Finger-tightened screw that locks a knob to a fixed stainless rim.

- Datum: the rim's face, positive toward the user.
- Thread: M4 x 0.7 female in a sliding brass block, from 0.8 to 7.5. The block and the knob around it both end at 7.5.
- The tip must press on the rim with about 220 N when the user gives 0.15 N m. Open, it stands 0.2 off.
- It is used many times a day and must neither seize on the rim nor jam in its thread.
- Fingers need room to grip it beyond the knob's end. The whole may reach 42 beyond the datum, also when unscrewed by 7.
- Air, 150 °C bake.
- Quantity: 400 a year.

Fingers supply the torque, so the head comes first. At 10 mm diameter, 0.15 N m takes 30 N at its edge. The head is 5 long with a straight knurl, and with the screw open it stands 4.5 clear of the knob's end, so fingertips reach round it.

The screw is turned from C360 brass and nickel plated. A stainless tip would gall on the stainless rim. The tip is 2.9 across, below the thread's core. If it spreads a little with use, it can still be unscrewed through the block. Its chamfered end is 2.3 across, so 220 N presses with 53 MPa.

The shank is 11.8 long. Its thread starts 1 mm from the tip, so nearly all the block's thread is engaged when locked. A 1.5 relief under the head gives the threading tool a place to run out.

CAD program (build123d, mm):

```python
"""Lock screw. Its origin is the tip, 0.2 beyond the rim's face when open; z runs toward the head."""

from math import hypot
from build123d import *

EDGE, CHAMFER = 0.3, 0.5
RIM_GAP = 0.5
BODY_L = 125
KNOB_END_T = 7
LOCK_D = 4
LOCK_OUT = 9.5
LOCK_HEAD_D, LOCK_HEAD_L, LOCK_TEETH, LOCK_KNURL = 10, 5, 31, 0.3
LOCK_CORE_D, LOCK_TIP_L, LOCK_RELIEF_L = 2.9, 1, 1.5
LOCK_GAP = 0.2
FLOOR_AT = BODY_L - KNOB_END_T
SLEEVE_END = FLOOR_AT - RIM_GAP
LOCK_AT = SLEEVE_END + LOCK_GAP
LOCK_L = BODY_L + LOCK_OUT - LOCK_HEAD_L - LOCK_AT


def outline(*corners):
    """Points (diameter, z) of a turned outline; a corner's third number is its chamfer."""
    points = []
    for i, (d, z, *size) in enumerate(corners):
        if not size:
            points.append((d, z))
            continue
        for d2, z2, *_ in (corners[i - 1], corners[(i + 1) % len(corners)]):
            share = size[0] / hypot((d2 - d) / 2, z2 - z)
            points.append((d + (d2 - d) * share, z + (z2 - z) * share))
    return points


def half_section(*corners):
    """The sketch of a turned outline, on the XZ plane."""
    with BuildSketch(Plane.XZ) as section:
        Polygon(*[(d / 2, z) for d, z in outline(*corners)], align=None)
    return section.sketch


relief, top = LOCK_L - LOCK_RELIEF_L, LOCK_L + LOCK_HEAD_L
with BuildPart() as screw:
    revolve(half_section(
        (0, 0), (LOCK_CORE_D, 0, EDGE), (LOCK_CORE_D, LOCK_TIP_L), (LOCK_D, LOCK_TIP_L + CHAMFER), (LOCK_D, relief),
        (LOCK_CORE_D, relief), (LOCK_CORE_D, LOCK_L), (LOCK_HEAD_D, LOCK_L, CHAMFER), (LOCK_HEAD_D, top, CHAMFER), (0, top)), Axis.Z)
    with BuildSketch(Plane.XY.offset(LOCK_L)):  # straight knurl
        with PolarLocations(LOCK_HEAD_D / 2, LOCK_TEETH):
            RegularPolygon(LOCK_KNURL, 4)
    extrude(amount=LOCK_HEAD_L, mode=Mode.SUBTRACT)

result = screw.part
```
